Inside a robot's shoulder, a floating plastic disc brings the servo's torque, 0.45 N m at stall, and a hub carries the arm. Design the link between them; 2,000 a year. Heights run outward along the axis from the robot's middle.

- Disc: face at 31.6; two opposite dogs, 4 wide, from radius 4.6 to 8.8, reaching 33.7. It shifts 0.1 sideways and 0.3 along the axis.
- Servo horn's screw: head 4.7 wide, top at 31.7, shifting likewise.
- Bearing: inner ring 10 × 11.6, face at 34.3. This part must stop it, with 0.1 of play. The outer ring stands still.
- Hub: ends at 34.2 with a cross slot 5 wide and 2.2 deep, then a bore of 4.9 up to 41. An M2.5 screw comes down it to 35.5 and must pull both parts together.
- Housing: round room of 19.

One short piece has to turn with the disc, turn the hub and close the bearing. I mill it from 6061: notches, tenon and round parts come mostly from one set-up, and a second faces the back.

An 18 mm flange, 2 mm thick, starts at 31.9, so the disc keeps its 0.3 mm of float. Two notches of 4.1 mm take the dogs and begin at radius 3.6. Corners of 1.25 mm would let dogs centred in the notches slide inward by 0.1 mm. But under torque the dogs lie against one side, where such corners would reach out to radius 4.85, past the dogs' inner ends at 4.6: the dogs would ride on them and the disc couldn't shift freely. So the corners are 0.8 mm, which a 1.5 mm cutter can mill. They end at radius 4.4, clear of a dog that has shifted in to 4.5. At stall each dog presses with about 34 N. A relief of 5.5 × 0.6 mm clears the horn's screw.

The neck is 11.4 mm wide, so it touches only the inner ring, and ends at 34.2 for the 0.1 mm of play. From it a 4.9 mm tenon enters the hub's slot. A 4.8 mm nose runs on to 40.5 and gives the screw 5 mm of thread.

CAD program (OpenSCAD, mm):

```openscad
// Hub driver.

$fn = 96;
eps = 0.01;

NECK_D = 11.4;
BIG_BEARING = [10, 15, 4];
BIG_FLANGE = [16.5, 0.8];
BLOCK_FLOOR = 35.1;
BEARINGS_IN = BLOCK_FLOOR - BIG_FLANGE[1];
HUB_PLAY = 0.1;
HUB_END = BEARINGS_IN - HUB_PLAY;
TENON_W = 5;
TENON_L = 2;
NOSE_D = 4.8;
NOSE_END = 40.5;
HORN_T = 2.3;
HORN_Z = 26.6;
DISC_D = 18;
DISC_T = 2.4;
DISC_FLOAT = 0.3;
DOG_W = 4;
DOG_R = 4.6;
DRIVER_T = 2;
SLOT_PLAY = 0.1;  // of the horn in the disc's jaws, its dogs in the driver's notches and the driver's tenon in the hub
DISC_Z = HORN_Z + HORN_T + DISC_FLOAT;
DRIVER_Z = DISC_Z + DISC_T + DISC_FLOAT;
TENON_D = BIG_BEARING[0] - 0.1;
NOTCH_W = DOG_W + SLOT_PLAY;
NOTCH_R = DOG_R - 1;
DRIVER_RELIEF = [5.5, 0.6];
NOSE_CHAMFER = 0.4;
BORE_R = 1.25;

module rounded_rectangle(size, r) {
    offset(r = r) offset(delta = -r) square(size, center = true);
}

module tenon() {
    translate([0, 0, HUB_END - eps])
        linear_extrude(TENON_L + eps)
            intersection() {
                circle(d = TENON_D);
                square([TENON_D, TENON_W - SLOT_PLAY], center = true);
            }
}

module nose() {
    r = NOSE_D / 2;
    rotate_extrude()
        polygon([
            [0, HUB_END - eps],
            [r, HUB_END - eps],
            [r, NOSE_END - NOSE_CHAMFER],
            [r - NOSE_CHAMFER, NOSE_END],
            [0, NOSE_END]
        ]);
}

module notches() {
    translate([0, 0, DRIVER_Z - eps])
        linear_extrude(HUB_END - DRIVER_Z + 2 * eps)
            for (side = [-1, 1])
                translate([0, side * (DISC_D / 2 + NOTCH_R)])
                    rounded_rectangle([NOTCH_W, DISC_D], 0.8);  // the corners end short of the dogs, which lie against one side under torque
}

difference() {
    union() {
        translate([0, 0, DRIVER_Z]) {
            cylinder(d = DISC_D, h = DRIVER_T);
            cylinder(d = NECK_D, h = HUB_END - DRIVER_Z);
        }
        tenon();
        nose();
    }
    notches();
    translate([0, 0, DRIVER_Z - eps]) {
        cylinder(d = DRIVER_RELIEF[0], h = DRIVER_RELIEF[1] + eps);
        cylinder(r = BORE_R, h = NOSE_END - DRIVER_Z + 2 * eps);
    }
}
```
